Design the pinion that drives a steering servo's output wheel, with whatever carries it between its two bushes. Datum: the face of the wheel that drives it, z towards the output teeth, mm.
- Driving wheel: 2.2 thick, from z 0 to -2.2, with a toothed hole 4.9 across the tips.
- Output wheel: 41 teeth, module 0.4, 20 degrees, shift -0.4, at z 0.5 to 4.5, centres 10.4, ratio 41:11.
- Bushes: bore 2.48, at z -2.7 to -4.6 and z 7.9 to 9.8.
- Between the driving wheel and the near bush: a PTFE shim washer, 2.7 x 5 x 0.3, and up to 0.2 of end play.
- Between z 4.5 and 7.9 another gear, bore 2.52, runs free on the same axis; its hub touches this part at z 4.5, where the bore is countersunk to 3.12, 0.3 deep.
- At stall: 311 N at the output teeth, 250 N on the near bush, 180 N on the far one. A third of that for long periods.
- Closing the case pushes the near bush on blind.
- 10,000 a year.

Eleven teeth of module 0.4 with a shift of +0.4 have a root of 3.72 mm. A bore for a separate 2.5 mm pin would leave 0.6 mm of rim under teeth 0.9 deep, so pinion and pin are one piece.

The pin is ground to 2.47 and is 14.8 long, passing each bush by 0.2. Its weakest place is the root at z 4.5: 180 N x 4.5 mm / 1.48 mm³ is about 550 MPa at stall. A 0.4 mm radius eases that corner, and both ends are chamfered to find the bushes.

Full teeth run for 4.5, over the whole output wheel. On the other side of the shoulder they go on as a stub, turned to 4.92 and pressed into the wheel's toothed hole, so the flanks carry the torque.

The steel is 16MnCr5: turned, hobbed, case-hardened for teeth and bearing surfaces, then ground on the pin.

The part in CadQuery (millimetres):

```python
"""Third pinion."""

import math
import cadquery as cq

DECK_Z = 23.2  # joint of middle case and top case, level with the gear deck
LEAD_IN = 0.3
PINION_TEETH, MODULE, SHIFT = 11, 0.4, 0.4
PRESSURE_ANGLE = 20
PIN_D, PIN_ROOT_R, PIN_NECK_R = 2.47, 0.4, 0.2  # ground; root radii at the full teeth and at the stub
PIN_OVERHANG = 0.2  # beyond each bush
BUSH_L = 1.6
BUSH_FLANGE_T = 0.3
PRESS = 0.02  # interference on the diameter
SHIM_T = 0.3
GEAR_PLAY = 0.2  # end play; the shim sets it between 0.1 and this
WHEEL_1_W = 1
WHEEL_3_W = 2.2
PINION_1_L = 1.9
PINION_3_L = 4.5
STUB_3_D = 4.9
STUB_CHAMFER = 0.15
WHEEL_GAP = 0.5  # between gears that pass over each other; 0.3 is left when the lower one floats up
GEAR_1_Z = DECK_Z + BUSH_FLANGE_T
GEAR_3_Z = GEAR_1_Z + WHEEL_1_W + PINION_1_L + WHEEL_GAP
WHEEL_3_Z = GEAR_3_Z + PINION_3_L
CEILING_Z = WHEEL_3_Z + WHEEL_3_W + SHIM_T + GEAR_PLAY
TOP_BUSH_Z = CEILING_Z + BUSH_FLANGE_T
PIN_TOP_Z = TOP_BUSH_Z + BUSH_L + PIN_OVERHANG
PIN_3_ENDS = (PIN_TOP_Z - WHEEL_3_Z, WHEEL_3_Z - (DECK_Z - BUSH_L - PIN_OVERHANG))
TIP_D = MODULE * (PINION_TEETH + 2 + 2 * SHIFT)
ROOT_D = MODULE * (PINION_TEETH - 2.5 + 2 * SHIFT)


def polar(r, angle):
    return r * math.cos(angle), r * math.sin(angle)


def half_tooth(r):
    """Half the angle that an involute tooth spans at radius r."""
    pressure = math.radians(PRESSURE_ANGLE)
    roll = math.acos(min(MODULE * PINION_TEETH / 2 * math.cos(pressure) / r, 1))
    thickness = math.pi / 2 + 2 * SHIFT * math.tan(pressure)
    return thickness / PINION_TEETH + (math.tan(pressure) - pressure) - (math.tan(roll) - roll)


def gear_outline(z):
    """Spur teeth, the first one along +x."""
    root, tip, pitch = ROOT_D / 2, TIP_D / 2, 2 * math.pi / PINION_TEETH
    flank = [(r, half_tooth(r)) for r in (root, (root + tip) / 2, tip)]
    outline = cq.Workplane("XY", origin=(0, 0, z)).moveTo(*polar(root, -flank[0][1]))
    for at in (k * pitch for k in range(PINION_TEETH)):
        rising = [polar(r, at - half) for r, half in flank]
        falling = [polar(r, at + half) for r, half in reversed(flank)]
        outline = (
            outline.threePointArc(rising[1], rising[2])
            .threePointArc(polar(tip, at), falling[0])
            .threePointArc(falling[1], falling[2])
            .threePointArc(polar(root, at + pitch / 2), polar(root, at + pitch - flank[0][1]))
        )
    return outline.close()


def pinion(length, stub_d, stub_l):
    """The shoulder lies at z = 0: full teeth above it, stub teeth below."""
    stub = (
        cq.Workplane("XY", origin=(0, 0, -stub_l))
        .circle((stub_d + PRESS) / 2)
        .extrude(stub_l)
        .faces("<Z")
        .chamfer(STUB_CHAMFER)
    )
    blank = stub.union(cq.Workplane("XY").circle(TIP_D).extrude(length))
    return gear_outline(-stub_l).extrude(stub_l + length).intersect(blank)


length = PINION_3_L
stub_d = STUB_3_D
stub_l = WHEEL_3_W
ends = PIN_3_ENDS

pin = (
    cq.Workplane("XY", origin=(0, 0, -ends[0]))
    .circle(PIN_D / 2)
    .extrude(sum(ends))
    .edges("%CIRCLE")
    .chamfer(LEAD_IN)
)
gear = pinion(length, stub_d, stub_l).union(pin)
for z, radius in ((-stub_l, PIN_NECK_R), (length, PIN_ROOT_R)):
    gear = gear.edges(cq.selectors.NearestToPointSelector((0, 0, z))).fillet(radius)

result = gear
```
